- Rear half of the handle head with which a walking person steers a pallet truck. Both hands hold it, and the thumbs work two throttles. 300 a year.
- Datum: middle of the head's foot, on the plane where it meets the front half; x across, y up.
- A 26 mm spine of the tiller's arm enters from below on x = 0 and ends at y 84. It takes the hands' force.
- Two M5 screws in 7 mm sleeves pass from behind at x ±25, y 22.
- Throttles, 26 mm wide, lie at x ±55 to ±81, y 150. Their square axles stand on a corner, 14 mm across corners.
- In the top, y 178, sits the belly button, which stops the truck when it runs against the person: a 22 mm switch barrel in a 22.3 mm hole at x = 0, and two sliding 6 mm pins at x ±36.
- The front half offers posts for 3.5 mm tapping screws at x ±20, y 150 and x ±135, y 148. Its own screws, of the same thread, arrive at x ±92, y 56 and reach 7.5 mm past the parting.
- Indoors; hand sweat and cleaners.

The shell has to seat spine, switch, pins and axles in exact places, and feel good in the hand. Moulding gives all of that in one shot. PC-ABS stands knocks better than plain ABS.

The parting lies on the axes of all those parts, so each seat is an open half trough. The axles' seats are open V's, since the squares stand on a corner. The mould needs no slides: head walls have 1.5° of draft, and the core meets the cavity at 5° where openings reach the rim.

Walls are 3 mm, with R1.5 in the corners where grips and webs join the head. Ribs of 1.2 mm at the edge seat the spine's end and guide the pins; their roots have R0.5. 0.7° of draft over 28 mm brings them to 1.9 mm at the root, under two thirds of the wall, which keeps sink marks faint. Ribs of 2.4 mm would come to 3.1 mm there, more than the wall itself, and sink marks would show on the head's back. A loop of 30 mm section on each side forms the grip, and a web at its foot shields the fingers.

Screw heads sink into wells whose floors lie 2 mm from the parting, so short screws reach the front half. Two posts take the screws that come from there.

The model, in build123d:

```python
"""Rear head shell."""

import functools
from math import radians, sin, tan
from build123d import *

SIDES = (-1, 1)
PANEL_HOLE = 22.3  # IEC 60947-5-1
SPINE_D, SPINE_L = 26, 84
HEAD = (110, 62, 178)
HEAD_SCREWS, CROWN_SCREWS, GRIP_SCREWS = ([(s * x, y) for s in SIDES] for x, y in ((25, 22), (20, 150), (135, 148)))
SHELL_WALL, WELL_FLOOR, HEAD_SLEEVE = 3, 2, 7
SHELL_BLENDS, ROOT_BLEND = (1.5, 4), 0.5  # where two walls meet, in the corner and on its back; at the roots of ribs and bosses
SHUT_OFF = 5  # degrees at which the core's ends meet the cavity
BELLY_GUIDES = 72
BELLY_PIN = (6, 60)
BELLY_RIB = 141
GRIP_D, GRIP_Z, WEB_H, WEB_SCREWS = 30, (20, 150), 11, [(s * 92, 56) for s in SIDES]
THROTTLE_W = 26
THROTTLE_AXLE = 7
Y = Vector(0, 1, 0)
Z = Vector(0, 0, 1)
STANDING = (Align.CENTER, Align.CENTER, Align.MIN)


def outline(*corners):
    """A face through corners (u, v), or (u, v, radius) where they are rounded."""
    if sum(a[0] * b[1] - a[1] * b[0] for a, b in zip(corners, corners[1:] + corners[:1])) < 0:
        corners = corners[::-1]
    points, ends, arcs = [Vector(c[:2]) for c in corners], [], []
    for before, p, after, corner in zip(points[-1:] + points, points, points[1:] + points[:1], corners):
        a, b, radius = (before - p).normalized(), (after - p).normalized(), sum(corner[2:])
        half = radians(a.get_angle(b)) / 2
        ends.append((p + a * radius / tan(half), p + b * radius / tan(half)))
        if radius:
            arcs.append(Edge.make_three_point_arc(ends[-1][0], p + (a + b).normalized() * (radius / sin(half) - radius), ends[-1][1]))
    lines = [Edge.make_line(a[1], b[0]) for a, b in zip(ends, ends[1:] + ends[:1])]
    return Face(Wire.combine(lines + arcs)[0])


def both_sides(*corners):
    """The corners of a right half, then those of the left half back to the start."""
    return [*corners, *((-c[0], *c[1:]) for c in corners[::-1] if c[0])]


def on(x, y, z, way=Z):
    """A place whose Z axis points that way."""
    return Plane((x, y, z), z_dir=way).location


def pair(pitch, at=(0, 0)):
    return [(at[0] + s * pitch / 2, at[1]) for s in SIDES]


def boss(d, length, start, way=Z, mode=Mode.ADD):
    with Locations(on(*start, way)):
        Cylinder(d / 2, length, align=STANDING, mode=mode)


def block(xs, ys, zs, mode=Mode.ADD):
    with Locations((sum(xs) / 2, sum(ys) / 2, sum(zs) / 2)):
        Box(*(abs(b - a) for a, b in (xs, ys, zs)), mode=mode)


def blend(radius, where=lambda edge: True):
    """Rounds the seams that the last feature made in a half shell, which lies on its parting."""
    fillet([e for e in edges(Select.NEW) if e.center().Z > 0.1 and where(e)], radius)


@functools.cache
def head_skin(inset):
    """Half of the tiller's head with both grips, so far inside its skin; it lies on the parting, with Y up the tiller."""
    root, low, high = HEAD[0] / 2, *GRIP_Z
    start = root + THROTTLE_W + inset
    valley, ridge = SHELL_BLENDS[::-1] if inset else SHELL_BLENDS
    with BuildPart() as body:
        with BuildLine():
            FilletPolyline((start, high), (110, high), (196, high - 6), (196, 62), (95, low), (root - 20, low), radius=38)
        with BuildSketch(Plane.YZ.offset(start)):
            with Locations((high, 0)):
                Circle(GRIP_D / 2 - inset)
            split(bisect_by=Plane.ZX)
        sweep()
        with BuildSketch(Plane.XZ.offset(-high)):  # draft on the grip's end
            add(outline((start - 1, 0), (start, 0), (start + 0.5, GRIP_D / 2 + 1), (start - 1, GRIP_D / 2 + 1)))
        extrude(amount=GRIP_D, both=True, mode=Mode.SUBTRACT)
        blend(ridge)
        with BuildPart():  # the web that shields the fingers
            with BuildSketch():
                add(outline((root - 15, low + 1), (85, low + 4), (186, 64 - inset), (115, 66 - inset, 60 + inset), (root - 15, 110 - inset)))
            extrude(amount=WEB_H - inset, taper=5)
            fillet([e for e in edges().group_by(Axis.Z)[-1] if e.center().X > root and e.center().Y > low + GRIP_D], ridge)
        blend(valley, lambda e: e.center().X > root)
        mirror(about=Plane.YZ)
        with BuildPart():
            with BuildSketch(Pos(0, HEAD[2] / 2)):
                RectangleRounded(HEAD[0] - 2 * inset, HEAD[2] - 2 * inset, 14 - inset)
            extrude(amount=HEAD[1] / 2 - inset, taper=1.5)
            fillet(edges().group_by(Axis.Z)[-1], 12 - inset)
        blend(valley)
    return body.part


def cone(d, start, end, at, flare, mode=Mode.ADD):
    """A boss or well that widens upward by that many degrees a side."""
    with Locations((*at, start)):
        Cone(d / 2, d / 2 + (end - start) * tan(radians(flare)), end - start, align=STANDING, mode=mode)


def head_notches():
    """Seats in the parting: the arm's spine, the belly button's switch and guide pins, and the throttles' square axles."""
    with BuildPart() as body:
        boss(SPINE_D + 0.2, SPINE_L + 2, (0, -2, 0), Y)
        boss(PANEL_HOLE, 8, (0, HEAD[2] + 2, 0), -Y)
        for x, y in pair(BELLY_GUIDES, (0, BELLY_RIB - 5)):
            boss(BELLY_PIN[0] + 0.2, HEAD[2] + 2 - y, (x, y, 0), Y)
        with BuildSketch(*(Plane.YZ.offset(s * (HEAD[0] + THROTTLE_W) / 2) for s in SIDES)):
            with Locations((GRIP_Z[1], 0)):
                RegularPolygon(THROTTLE_AXLE, 4)
        extrude(amount=THROTTLE_W / 2 + 6, both=True)
        with BuildSketch(Plane.YZ.shift_origin((0, HEAD[2] / 2, 0))):
            add(outline(*both_sides(*((HEAD[2] / 2 + 1.8 - z * tan(radians(SHUT_OFF)), z) for z in (-SPINE_D, SPINE_D)))))
        extrude(amount=HEAD[0], both=True, mode=Mode.INTERSECT)
    return body.part


def head_outside(wells):
    with BuildPart() as body:
        add(head_skin(0))
        for at, d in wells:
            cone(2 * d, WELL_FLOOR, HEAD[1] / 2, at, 1, Mode.SUBTRACT)
    return body.part


def head_inside(wells, posts, window):
    """All that the mould's core fills: the hollow round wells and posts, their holes, and the notches."""
    with BuildPart() as body:
        add(head_skin(SHELL_WALL))
        with BuildPart(mode=Mode.SUBTRACT):
            with BuildSketch():  # ribs seat the spine's end and guide the belly button's pins; draft brings them to 1.9 at the root
                with Locations((0, SPINE_L - 5)):
                    Rectangle(48, 1.2)
                with Locations(*pair(BELLY_GUIDES, (0, BELLY_RIB))):
                    Rectangle(18, 1.2)
            extrude(amount=HEAD[1] / 2, taper=-0.7)
            for at, d in wells:
                cone(2 * d + 4, 0, HEAD[1] / 2, at, 1)
            for at, d, _ in posts:
                cone(d + 4, 0, HEAD[1] / 2, at, 1)
        blend(ROOT_BLEND)
        for at, d in wells:
            boss(d, WELL_FLOOR, (*at, 0))
        for at, d, depth in posts:
            cone(d, 0, depth, at, -0.6)
        add(head_notches())
        if window:
            block((-17, 17), (92, 140), (HEAD[1] / 2 - 5, HEAD[1] / 2))
    return body.part


REAR_SHELL = ([*((at, 4) for at in CROWN_SCREWS + GRIP_SCREWS), *((at, HEAD_SLEEVE + 0.2) for at in HEAD_SCREWS)], [(at, 2.8, WEB_H - 2.5) for at in WEB_SCREWS], False)


def head_shell(wells, posts, window):
    with BuildPart() as part:
        add(head_outside(wells))
        add(head_inside(wells, posts, window), mode=Mode.SUBTRACT)
    return part.part


result = head_shell(*REAR_SHELL)
```
